The front half of a three-pole 250 A breaker's case is needed 10,000 times a year; once its front plate is on, no finger may reach live metal. From the handle's pivot line, the centre pole and the breaker's back, it closes a base 138 mm wide at Z 52, from X −105 to 151, and carries a 1.5 mm steel plate at Z 95 with a window from X −44 to 90, 122 mm high, in which a separate lid fills the part beyond X 48; the handle pivots at Z 48, has a 14 × 23 mm grip and a shutter of 50.5 mm radius, and leans 14° toward −X for ON and 18° the other way to reset. At 46 mm pitch, M6 terminal screws with 12 mm washers stand at X −93 in the arc gas, and 6 mm thick contact arms thrown open by a fault must stop at Z 45.5, between X −52 and −40.5.

Arcs burn right behind this part, so I press it from glass polyester, which insulates and stands heat; the volume pays for the mould.

Its shoulder carries the steel plate, and a face 121 mm high rises 2 mm into the window. That leaves 0.5 mm above and below, too little for a finger. The handle's slot runs from X −21 to 25, so its ends stop the grip at ON and at reset. Under it a curved vault clears the shutter by 0.3 mm and keeps the handle in place.

Each arc chamber ends in a gate 7.4 mm wide round the 6 mm arm, which holds gas back from the mechanism. Above the gate a block reaches down to Z 45.5 and stops an arm that a fault throws open.

Each terminal screw stands in a closed well that comes down to its strap, so a driver reaches it from the front. The gas leaves through a 5 mm vent on either side of the well.

The model, in CadQuery:

```python
"""Large cover."""

import cadquery as cq
from math import cos, radians, sin, tan

UNIT = 1.375 * 25.4  # mounting unit X
WINDOW_PLAY = 0.5
LOCK_HOLE_OUT = 6.5
BARRIER_WALL = 2.5
LEAST_DRAFT = 0.6
FIN_TONGUE = 2.5
SHOULDER_Z, FACE_Z, ESCUTCHEON_Z = 95, 97, 103
TRIP_COVER_X = 48  # seam on the large frame's face
DRAFT, WALL, FLOOR_Z, PARTING_Z, END_Z = 1, 3.5, 4, 52, 80
CEILING_Z, POCKET_R = SHOULDER_Z - WALL, 1.5
LAP_H, LAP_W, LAP_PLAY, TONGUE_W = 3, 1.6, 0.2, 2.6  # the cover's skirts and tongues
CASE_SCREW = (4.2, 32)
CASE_SEAT_Z = PARTING_Z + 11
PLATE_PILOT = (3, 14)
CLOSE_PLAY, LOOSE_PLAY = 0.1, 0.3  # under the cover's ribs: over stampings; over stacks and bought units
BUTTON_HEAD_Z = (FACE_Z - 1.5, FACE_Z + 2.5)
GUIDE_Z = 82
STEM_T = 3
LID_LEG, LID_LEG_Y, LID_BARB = (6, 1.2, 7), 57, 0.5  # of the trip cover
LINE_END = -105
TERMINAL_X = -93
CHAMBER_X = -80
CHUTE_X, BAY_X, SENSOR_X = (-74, -47), (-41, 58), (62, 84)
BAY_W, POLE_WALL_Y, CROSS_WALL_X = 36, 20.5, (54, 61)  # the mechanism's bay, the outer face of its walls, and the cover's wall between it and the trip unit
MOUTH, STRAP_MOUTH = 0.9, 1.2  # room round a part at the mouth of its pocket, which the draft takes up at the floor
BAFFLE_X, BAFFLE_Z, VENT_W, GATE_W = (-82, -77), 6.7, 5, 7.4
TERMINAL_WASHER, EAVE = 12, 3  # the cover laps so far over the barrier's shelf
STOP_X, STOP_W, STOP_Z = (-52, -40.5), 10, 45.5  # the cover's block, which stops an arm that is blown open
HATCH_X, HATCH_Y = (63, 83), (-45, -23)  # under the trip cover, over the board's test pads
LINE_T = 4
CHUTE_Z = FLOOR_Z + LINE_T
CHUTE_FOOT = 2.5
SPLITTERS, SPLITTER_T, SPLITTER_GAP = 14, 1.5, 1.5  # fifteen arcs of 30 V or more between runner and open horn, against a peak of 392 V
CHUTE_TOP = CHUTE_Z + CHUTE_FOOT + SPLITTERS * (SPLITTER_T + SPLITTER_GAP)
MECH_W = 32.8
MECH_X = (-33, 37)
MECH_TOP = 77
HANDLE_AT = (0, 48)
THROW = 14
RESET = 4
YOKE_W = 29.2
SHUTTER_R = 50.5
LATCH_AT = (48, 67)
LATCH_D = 5
UNLATCH = 15
PADDLE_T = 3
LATCH_SPRING_AT, LATCH_SPRING, LATCH_SPIGOT = (54, -25), (5, 0.5, 14), 5
BOARD_X, BOARD_W, BOARD_Z, BOARD_T, WING = (62, 85), 93, 75, 1.6, (42, 21.5)  # of the trip board; the last: the corner of its wing
ACTUATOR, ACTUATOR_AT = (22, 12, 12), (73, -8.5)
ROD = 3
PLUNGER_Z = 84.5
PLUG = (16, 18)

# The large frame
UNITS = 4  # row height in mounting units
FACE = (-43.5, 89.5, 121)  # X from, X to, width of what shows in the window
ESCUTCHEON = (-42.5, 46, 46)  # likewise
GRIP = (14, 23, 77)  # thickness, width, radius of the handle's tip
PLUG_AT = (65, 17)
BUTTON = (34, 35, 10)  # X, Y, diameter
WIDTH, PITCH = 138, 46
SHOULDER_END, LOAD_END = 104, 151
CHANNEL_W = 30.4  # round the line terminal and its two vents
CHUTE_W = 35
LUG = (28, 28, 19)  # length, width, cable bore
LUG_TOP = 44  # so far under the case's joint that 13 of creepage lie between it and the mounting screws
MOUNT = (5, 90, END_Z)  # thread, length, seat of the mounting screws

POLES = (-PITCH, 0, PITCH)
WALLS = (-PITCH / 2, PITCH / 2)
FIN_END = (UNITS * UNIT - BARRIER_WALL) / 2 - LAP_PLAY
FINS = (-FIN_END, *WALLS, FIN_END)
LUG_X = LOAD_END - 5 - LUG[0] / 2
CASE_SCREWS = [(x, y) for x in (TERMINAL_X, SHOULDER_END + 6) for y in WALLS]
LID_X = (TRIP_COVER_X, FACE[1])
SHUTTER_W = min(GRIP[1] + 7.5, YOKE_W)
PADDLE_Z = (LATCH_AT[1] - PADDLE_T / 2, LATCH_AT[1] + PADDLE_T / 2)
BOTH = (-1, 1)


def swung(point, pivot, angle):
    """A point (X, Z) turned about a pivot; a positive angle turns Z toward X."""
    x, z, a = point[0] - pivot[0], point[1] - pivot[1], radians(angle)
    return pivot[0] + x * cos(a) + z * sin(a), pivot[1] - x * sin(a) + z * cos(a)


def unlatching(lever):
    """The stroke of an edge that turns the latch by one of its arms, so far from the axis."""
    return lever * tan(radians(UNLATCH)) - PADDLE_T / 2 * (1 / cos(radians(UNLATCH)) - 1)


def mean(pair):
    return (pair[0] + pair[1]) / 2


def span(pair):
    return pair[1] - pair[0]


def about(middle, length):
    return middle - length / 2, middle + length / 2


def widened(pair, by):
    return pair[0] - by, pair[1] + by


def mirrored(places):
    """Places evenly to both sides of a middle."""
    return sorted({round(s * p, 3) for p in places for s in BOTH})


def drafted(x, width, z, ys=(0,), radius=0, draft=DRAFT):
    """Moulded blocks or pockets from x[0] to x[1], full size at z[0] and narrowing toward z[1]."""
    block = cq.Workplane("XY").rect(span(x), width).extrude(abs(span(z)), taper=draft)
    if radius:
        block = block.edges("not #Z").fillet(radius)
    if span(z) < 0:
        block = block.rotate((0, 0, 0), (1, 0, 0), 180)
    return (
        cq.Workplane("XY", origin=(mean(x), 0, z[0]))
        .pushPoints([(0, y) for y in ys])
        .eachpoint(lambda place: block.val().moved(place), True)
    )


def flared(x, width, z, ys):
    """Moulded slots from x[0] to x[1], of that size at z[0] and widening toward z[1]."""
    flare = abs(span(z)) * tan(radians(LEAST_DRAFT))
    return drafted(widened(x, flare), width + 2 * flare, z[::-1], ys, draft=LEAST_DRAFT)


def posts(spots, d, z, draft=DRAFT):
    """Round bosses or holes along Z, d across at z[0]."""
    far = d - 2 * abs(span(z)) * tan(radians(draft))
    return cq.Workplane("XY").newObject([
        cq.Solid.makeCone(d / 2, far / 2, abs(span(z)), cq.Vector(x, y, z[0]), cq.Vector(0, 0, span(z)))
        for x, y in spots
    ])


def case_block(z):
    """The outside of base or cover, from their parting to z, with grooves for the barrier's fins."""
    return (
        drafted((LINE_END, LOAD_END), WIDTH, (PARTING_Z, z), radius=2.5)
        .cut(flared(about(LINE_END, 2 * (FIN_TONGUE + LOOSE_PLAY)), BARRIER_WALL + LAP_PLAY, (PARTING_Z, z), FINS))
    )


def cover_outside():
    """A raised face and an escutcheon in the window, a lower end over the lugs."""
    return (
        case_block(SHOULDER_Z)
        .cut(drafted((SHOULDER_END, LOAD_END + 5), WIDTH + 10, (SHOULDER_Z, END_Z)))
        .union(drafted((FACE[0], TRIP_COVER_X - 1), FACE[2], (SHOULDER_Z, FACE_Z), radius=1))
        .union(drafted(ESCUTCHEON[:2], ESCUTCHEON[2], (FACE_Z, ESCUTCHEON_Z), radius=3))
        .faces(">Z").edges().chamfer(1)
    )


def bays(cover):
    """The rooms of arc chutes, mechanism and outer poles, cut from the parting of base or cover."""
    outer, z = (POLE_WALL_Y, WIDTH / 2 - WALL), (PARTING_Z, CEILING_Z)
    return (
        cover
        .cut(drafted(widened(CHUTE_X, MOUTH), CHUTE_W + 2 * STRAP_MOUTH, z, POLES, POCKET_R))
        .cut(drafted((BAY_X[0], CROSS_WALL_X[0]), BAY_W, z, radius=POCKET_R))
        .cut(drafted(BAY_X, span(outer), z, mirrored([mean(outer)]), POCKET_R))
    )


def laps(cover):
    """Skirts along the sides and tongues between the arc chambers locate the cover and keep arc gas in."""
    z = (PARTING_Z, PARTING_Z - LAP_H)
    return (
        cover
        .union(drafted((TERMINAL_X, LUG_X), LAP_W, z, mirrored([(WIDTH - LAP_W) / 2])))
        .union(drafted((CHAMBER_X + 2, CHUTE_X[1] - 2), TONGUE_W, z, WALLS))
    )


def trip_room(cover):
    """Walls box the trip board in, apart from poles and mechanism; the sensor's rim and the board itself close the box from below.
    The wall in front of the board's wing is also the rest of the latch's paddles"""
    half, side = BOARD_W / 2 + 1, WIDTH / 2 - WALL
    wing, front = (POLE_WALL_Y, half), (min(WING[0], PLUG_AT[0] - PLUG[0] / 2) - WALL, WING[0] - LOOSE_PLAY)
    return (
        cover
        .cut(drafted((CROSS_WALL_X[1], BOARD_X[1] + 1), 2 * half, (PARTING_Z, CEILING_Z), radius=POCKET_R))
        .cut(drafted((CROSS_WALL_X[0], BOARD_X[0] + 2), span(wing), (PARTING_Z, CEILING_Z), (mean(wing),)))
        .union(drafted(front, side - POLE_WALL_Y + 1, (CEILING_Z, PADDLE_Z[1]), (mean((POLE_WALL_Y, side)),)))
        .cut(drafted(widened(CROSS_WALL_X, 2), ROD + 2, (PARTING_Z, PLUNGER_Z + ROD / 2 + 0.5), ACTUATOR_AT[1:]))
        .cut(drafted(about(LATCH_AT[0], LATCH_D + 1 + 2 * LAP_PLAY), 2 * POLE_WALL_Y + 2,
                     (PARTING_Z, LATCH_AT[1] + LATCH_D / 2 + LOOSE_PLAY)))
        .union(drafted((front[0] + 1, BAY_X[1] + 1), WALL, (CEILING_Z, PADDLE_Z[1]), (half + WALL / 2 - 0.7,)))
        .cut(drafted((CROSS_WALL_X[1], BOARD_X[1] + 1), side - half - WALL, (PARTING_Z, SHOULDER_Z - LID_LEG[2]),
                     mirrored([mean((half + WALL, side))]), POCKET_R))
    )


def handle_slot():
    """Its ends stop the handle at ON and at RESET."""
    return [s * ((ESCUTCHEON_Z - HANDLE_AT[1]) * tan(radians(a)) + (GRIP[0] / 2 - 0.1) / cos(radians(a)))
            for s, a in zip(BOTH, (THROW, THROW + RESET))]


def vault():
    """The room in the cover's ceiling in which the handle's shutter swings."""
    swing = cq.Workplane("XZ").center(*HANDLE_AT).circle(SHUTTER_R + 0.3).extrude(WIDTH / 2, both=True)
    return drafted(about(0, 2 * SHUTTER_R), SHUTTER_W + 0.6, (CEILING_Z, ESCUTCHEON_Z)).intersect(swing)


def handle_opening(cover):
    slot = handle_slot()
    cover = cover.cut(vault())
    for x in ((ESCUTCHEON[0], slot[0]), (slot[1], ESCUTCHEON[1])):  # the wide escutcheon is hollow
        cover = cover.cut(drafted(widened(x, -WALL), SHUTTER_W - 2, (CEILING_Z, ESCUTCHEON_Z - WALL), radius=POCKET_R))
    return cover.cut(drafted(slot, GRIP[1] + 1, (ESCUTCHEON_Z, CEILING_Z)))


def arc_chamber_walls(cover):
    """A gate round the arm closes each chamber; its jambs and a rib hold chute and line strap down, and its lintel carries the arm's stop"""
    jamb = (GATE_W / 2, CHUTE_W / 2 + STRAP_MOUTH - LAP_PLAY)
    return (
        cover
        .union(drafted((CHUTE_X[1] + MOUTH, BAY_X[0]), span(jamb), (PARTING_Z, CHUTE_Z + CHUTE_FOOT + LOOSE_PLAY),
                       [y + s * mean(jamb) for y in POLES for s in BOTH]))
        .union(drafted((CHUTE_X[0] - 2, CHUTE_X[0] + 4), 6, (CEILING_Z, CHUTE_TOP + 2 * LOOSE_PLAY), POLES))
        .union(drafted(STOP_X, STOP_W, (CEILING_Z, STOP_Z), POLES))
    )


def line_wells(cover):
    """Each line terminal's screw stands in a closed well that comes down onto its strap. The gas passes to both sides of it, under the cover's closed end and its eave"""
    wide, vents = CHANNEL_W - 2 * VENT_W, [y + s * (CHANNEL_W - VENT_W) / 2 for y in POLES for s in BOTH]
    return (
        cover
        .union(drafted((LINE_END + WALL, BAFFLE_X[0]), wide, (PARTING_Z, LINE_T + CLOSE_PLAY), POLES, draft=LEAST_DRAFT))
        .union(drafted((TERMINAL_X, BAFFLE_X[1]), wide, (PARTING_Z, BAFFLE_Z), POLES, draft=LEAST_DRAFT))
        .cut(posts([(TERMINAL_X, y) for y in POLES], TERMINAL_WASHER + 0.8, (LINE_T, SHOULDER_Z), -LEAST_DRAFT))
        .union(drafted(about(LINE_END, 2 * EAVE), 2 * (FINS[-1] - PITCH) - BARRIER_WALL - 1, (PARTING_Z, PARTING_Z + WALL), POLES))
        # its thick end is cored
        .cut(drafted((LINE_END + 5, BAFFLE_X[1] - 1), VENT_W - 1, (PARTING_Z, CEILING_Z), vents, 1))
    )


def holding_ribs(cover):
    """They come down on mechanism, trip board and actuator. A pointed post finds the latch's spring, and stops its spigot"""
    (x, y), actuator_x, board_top = LATCH_SPRING_AT, about(ACTUATOR_AT[0], ACTUATOR[0]), BOARD_Z + BOARD_T + LOOSE_PLAY
    seat, stop = PADDLE_Z[1] + LATCH_SPRING[2], swung((x + 1.5, PADDLE_Z[1] + LATCH_SPIGOT), LATCH_AT, -UNLATCH)[1]
    for middle in widened(MECH_X, -1):
        cover = cover.union(drafted(about(middle, 6), 6, (CEILING_Z, MECH_TOP + CLOSE_PLAY), mirrored([MECH_W / 2 + 1.6])))
    return (
        cover
        .union(posts([(x, y)], LATCH_SPRING[0] + 1, (CEILING_Z, seat)))
        .union(posts([(x, y)], LATCH_SPRING[0] - 2 * LATCH_SPRING[1] - 0.2, (seat, stop), 8))
        .union(drafted((BOARD_X[1] - 2, BOARD_X[1] + 2), 4, (CEILING_Z, board_top), mirrored([BOARD_W / 2 - 1])))
        .union(drafted((actuator_x[0] + 4, actuator_x[1] + 2), 3, (CEILING_Z, board_top + ACTUATOR[2]), ACTUATOR_AT[1:]))
        # takes the recoil
        .union(drafted((actuator_x[1] + CLOSE_PLAY, actuator_x[1] + 3), ACTUATOR[1], (CEILING_Z, PLUNGER_Z - 3), ACTUATOR_AT[1:]))
    )


def button_guide(cover):
    """A bore for the button's head, whose floor stops it, and a slot for its flat stem"""
    x, y, d = BUTTON
    floor = BUTTON_HEAD_Z[0] - unlatching(LATCH_AT[0] - x - STEM_T / 2)
    return (
        cover
        .union(posts([(x, y)], d + 4.4, (CEILING_Z, GUIDE_Z)))
        .cut(posts([(x, y)], d + 0.4, (floor, FACE_Z), -LEAST_DRAFT))
        .cut(flared(about(x, STEM_T + 0.3), d - 0.7, (GUIDE_Z, floor), (y,)))
    )


def plug_well():
    return drafted(about(PLUG_AT[0], PLUG[0] + 1.2), PLUG[1] + 1.2, (FACE_Z, BOARD_Z + 1), PLUG_AT[1:])


def terminal_wells(cover):
    """Wells over the lugs' screws, with collars that reach down to the lugs; between the terminals, cores and the seats of case screws and mounting screws"""
    (length, width, bore), low = LUG, LUG_TOP + LOOSE_PLAY
    cover = (
        cover
        .cut(drafted((SHOULDER_END + 2, LOAD_END - WALL), PITCH - 13, (END_Z, PARTING_Z + WALL), POLES, POCKET_R))
        .union(drafted(about(LUG_X, length + 1), width + 1, (PARTING_Z, low), POLES, radius=2))
        .cut(posts([(LUG_X, y) for y in POLES], bore + 1.5, (low, PARTING_Z + WALL), -DRAFT))
    )
    for x, top in (((TERMINAL_X + 7, CHAMBER_X), SHOULDER_Z), ((SHOULDER_END + 13, LUG_X - 8), END_Z)):
        cover = cover.cut(drafted(x, 4.5, (PARTING_Z, top - WALL), WALLS, POCKET_R))
    for spots, d, seat in ((CASE_SCREWS, CASE_SCREW[0], CASE_SEAT_Z), ([(LUG_X, y) for y in WALLS], MOUNT[0], MOUNT[2])):
        cover = (
            cover
            .cut(posts(spots, d + 0.5, (PARTING_Z, seat), -LEAST_DRAFT))
            .cut(posts(spots, 2 * d + 0.6, (seat, SHOULDER_Z), -DRAFT))
        )
    return cover


def trip_cover_seat(cover):
    """The large frame's hatch, slots for the lid's legs and a recess for a blade under its end; the hollow shoulder has a web for the row plate's screw"""
    room, (wide, thick, long) = (4, WIDTH / 2 - WALL), LID_LEG
    slot = (LID_LEG_Y - thick - 2 * LID_BARB, LID_LEG_Y)
    return (
        cover
        .cut(drafted(HATCH_X, span(HATCH_Y), (SHOULDER_Z, CEILING_Z), (mean(HATCH_Y),), POCKET_R))
        .cut(flared(about(mean(LID_X), wide + 0.2), span(slot), (SHOULDER_Z - long, SHOULDER_Z), mirrored([mean(slot)])))
        .cut(drafted((LID_X[1] - 5, LID_X[1] + 1), 8, (SHOULDER_Z, SHOULDER_Z - 1)))
        .cut(drafted((SENSOR_X[1] + 5, SHOULDER_END - WALL), span(room), (PARTING_Z, CEILING_Z), mirrored([mean(room)]), POCKET_R))
        .cut(posts([(FACE[1] + WINDOW_PLAY + LOCK_HOLE_OUT, 0)], PLATE_PILOT[0], (SHOULDER_Z, SHOULDER_Z - PLATE_PILOT[1]), LEAST_DRAFT))
    )


cover = cover_outside()
cover = bays(cover)
cover = laps(cover)
cover = trip_room(cover)
cover = handle_opening(cover)
cover = arc_chamber_walls(cover)
cover = line_wells(cover)
cover = holding_ribs(cover)
cover = button_guide(cover)
cover = cover.cut(plug_well())
cover = terminal_wells(cover)
cover = trip_cover_seat(cover)

result = cover
```
